A robot joint's wires run through its hollow motor shaft, which spins at 3,030 rpm, and a sleeve that turns only with the joint's output must shield them. Take z = 0 at the aluminium output flange's lower web face. The sleeve is held in that flange's 17 mm hole, from z = 0 to 7.5, and must not turn under 2 N m at 65 °C. A 17 mm lip seal on the motor side runs on it from z = 8.3 to 11.3. The shaft's bore is 18 mm from z = 11.8 to 105. A sensor hub of 16.7 mm bore slides on from z = 105.5 to 112.5 and is located by a cone-pointed screw at z = 110.5. Finished plugs need a clear 15 mm way, and the wires are tied at the lower end. We build 9,000 a year.

Only about a millimetre of wall fits between the plugs' 15 mm and the shaft's 18 mm, and a seal lip rubs on it at π × 0.017 × 50.5 = 2.7 m/s. That calls for hardened steel, so I turn it from 42CrMo4 and grind the seats.

The foot is 17.05 mm, pressed into the 17 mm hole. At 65 °C the aluminium outgrows the steel by about 0.009 mm, so most of the 0.05 mm grip remains. A 20 mm collar stops it against the web. The press also squeezes the thin foot's bore by about 0.03 mm. Bored to 15 mm, it would end at 14.97 mm and miss the plugs' clear 15 mm, so I bore the tube to 15.1 mm, which leaves 15.07 mm there.

Above the seal's track the tube drops to 16.67 mm, which leaves 0.67 mm all round inside the spinning shaft and lets the sensor hub slide on. A 1.2 mm hole near the top takes the screw's cone, so the hub always returns to the same angle. Below the collar a finger 2.4 mm wide is left standing for the wires' tie, with a small lip that keeps the tie from slipping off.

On its way up through the seal the tube's top meets a lip that measures only some 16 to 16.3 mm when free. A square 16.67 mm edge could cut it or fold it back, so the top has a lead-in that tapers to 15.7 mm over the last millimetre. I have its corners and the rim of the 1.2 mm hole rounded and polished.

The model, in OpenSCAD:

```openscad
// Large cable tube. The brief's z = 0, the web's lower face, lies at z = -67.5 here; up is the same.

$fn = 96;
eps = 0.01;

SLIP = 0.03;  // spigots
RUN = 0.06;  // the seal's track is so much under 17 mm, and passes the flange's hole
TUBE_PRESS = 0.05;  // of the steel cable tube, whose aluminium flange grows away from it in a warm joint
BORE_SPARE = 0.1;  // the press squeezes the foot's bore by 0.03, and the plugs need all of tube_bore

spacer_h = 20;
board_t = 1.6;

out = 65;
screw = 4;
pilot_h = 7.5;
gear_z0 = -60;
tube_d = 17;
tube_bore = 15;
plate_top = 22;

pilot_z = -out - pilot_h;
web_z = pilot_z + screw + 1;
board_z = plate_top + spacer_h;
board_top = board_z + board_t;
magnet_z = board_z - 4;
tube_top = board_top + 1.4;
neck_d = tube_d - 0.3;
cam_z = gear_z0 + 0.8;
shaft_z0 = cam_z + 3.5;

TIE_POST_W = 2.4;
TUBE_HEAD = 1.5;
TUBE_FINGER = 4;
MAGNET_SCREW_Z = 5;
POINT_HOLE = 1.2;
point_hole_depth = 1.2;

head = web_z - TUBE_HEAD;
seat = tube_d + TUBE_PRESS;
track = tube_d - RUN;
neck = neck_d - SLIP;
z0 = head - TUBE_FINGER;
bore = tube_bore + BORE_SPARE;
bore_chamfer = 0.5;

// Shields the wires from the motor shaft, and brings the output's angle up to the sensor hub.
// Its foot is pressed in; above that lies the seal's ground track.
module cable_tube_profile() {
    // The top tapers, to open the seal's lip; its corners and the point hole's rim are rounded and polished
    polygon([
        [bore / 2, z0 + bore_chamfer],
        [bore / 2 + bore_chamfer, z0],
        [tube_d / 2 + 1, z0],
        [tube_d / 2 + 1, z0 + 1],
        [tube_d / 2 + 0.25, z0 + 1],
        [tube_d / 2 + 0.25, head],
        [tube_d / 2 + 1.5, head],
        [tube_d / 2 + 1.5, web_z],
        [seat / 2, web_z],
        [seat / 2, gear_z0 - 0.5],
        [track / 2, gear_z0],
        [track / 2, shaft_z0],
        [neck / 2, shaft_z0 + 1],
        [neck / 2, tube_top - 1],
        [neck_d / 2 - 0.5, tube_top],
        [bore / 2, tube_top]
    ]);
}

// a finger is left for the wires' tie
module finger_cut() {
    translate([0, 0, head])
        mirror([0, 0, 1])
            linear_extrude(TUBE_FINGER + eps)
                difference() {
                    circle(tube_d);
                    translate([0, -TIE_POST_W / 2])
                        square([tube_d + 1, TIE_POST_W]);
                }
}

// The magnet hub's cone-pointed screw finds it again, so that the axis keeps its zero.
module point_hole() {
    translate([-(neck_d / 2 - point_hole_depth), 0, magnet_z + MAGNET_SCREW_Z])
        rotate([0, -90, 0])
            cylinder(d = POINT_HOLE, h = point_hole_depth + eps);
}

difference() {
    rotate_extrude() cable_tube_profile();
    finger_cut();
    point_hole();
}
```
